One thin shaft ties a servo's output gear to its angle sensor and also guides the gear's lower end. Heights are from the shaft's lower end.

0 to 3.2 mm: the sensor's plastic rotor, with a D hole 1.265 mm across and its flat 0.48 mm off axis. 3.4 to 5.1 mm: a plain 1.35 mm bearing bore in the housing, whose top face is at 5.4. 6.9 to 10.6 mm: a gear with a 1.33 mm bore that spins freely on the shaft and needs support from below. 10.7 to 13.7 mm: the output gear, pressed on from above, with a D socket whose flat is 0.5 mm off axis on the same side as the rotor's. The output gear bottoms on the shaft's end.

Between 5.6 and 6.6 mm another gear's teeth pass 1.23 mm from the axis. At stall the bearing pushes sideways with 22 N. The shaft drops in from above. We use 1,000,000 a year.

Bending decides the material. From the bearing's upper edge to the output gear is 5.6 mm, so 22 N makes 123 N mm. At the flat the section modulus is 0.18 mm³, which gives about 680 MPa. Brass or soft steel would bend, so I use 420 stainless hardened to 50 HRC.

The shaft is 1.3 mm in diameter and 13.7 mm long. A collar from 5.4 to 6.85 mm rests on the housing and carries the free gear. At 2.1 mm across it clears the passing teeth by 0.18 mm.

Cold heading forms the collar from wire without cutting the whole length down from 2.1 mm bar, which matters at a million a year. Journals and flats are ground after hardening.

Both flats lie 0.5 mm off axis on the same side, so sensor and output share one zero. The ends taper over 0.5 mm, long enough to lead the D shapes in as well as the round.

The model, in build123d:

```python
"""Sensor shaft."""

from math import radians, tan
from build123d import *

DECK_Z = 17.4  # the housing's top face, 5.4 above the shaft's lower end at SHAFT_Z0
SLIP = 0.05
LEAD_ANGLE = 30  # of the lead-ins of bores and shaft ends
END_PLAY = 0.1
B_Z = 18.9
OUTPUT_Z = 22.7
SHAFT_D = 1.3
SHAFT_FLAT = 0.5
SHAFT_Z1, COLLAR_D, POINT_L = 25.7, 2.1, 0.5  # the points are long enough to lead the flats in too
POT_Z0, POT_Z1 = 12.0, 15.2
SHAFT_Z0 = POT_Z0
SHAFT_L, SOCKET_L = SHAFT_Z1 - SHAFT_Z0, SHAFT_Z1 - OUTPUT_Z
POINT_R = POINT_L * tan(radians(LEAD_ANGLE))
COLLAR_Z0, COLLAR_Z1 = DECK_Z - SHAFT_Z0, B_Z - SLIP - SHAFT_Z0
LOWER_FLAT_L, UPPER_FLAT_L = POT_Z1 + END_PLAY - SHAFT_Z0, SOCKET_L + SLIP
UP = (Align.CENTER, Align.CENTER, Align.MIN)

with BuildPart() as shaft:
    Cylinder(SHAFT_D / 2, SHAFT_L, align=UP)
    chamfer(shaft.edges().filter_by(GeomType.CIRCLE), POINT_L, POINT_R, reference=shaft.faces().filter_by(GeomType.CYLINDER)[0])
    with Locations((0, 0, COLLAR_Z0)):
        Cylinder(COLLAR_D / 2, COLLAR_Z1 - COLLAR_Z0, align=UP)
    for z, length in ((0, LOWER_FLAT_L), (SHAFT_L - UPPER_FLAT_L, UPPER_FLAT_L)):
        with Locations((SHAFT_FLAT, 0, z)):
            Box(SHAFT_D, SHAFT_D, length, align=(Align.MIN, Align.CENTER, Align.MIN), mode=Mode.SUBTRACT)

result = shaft.part
```
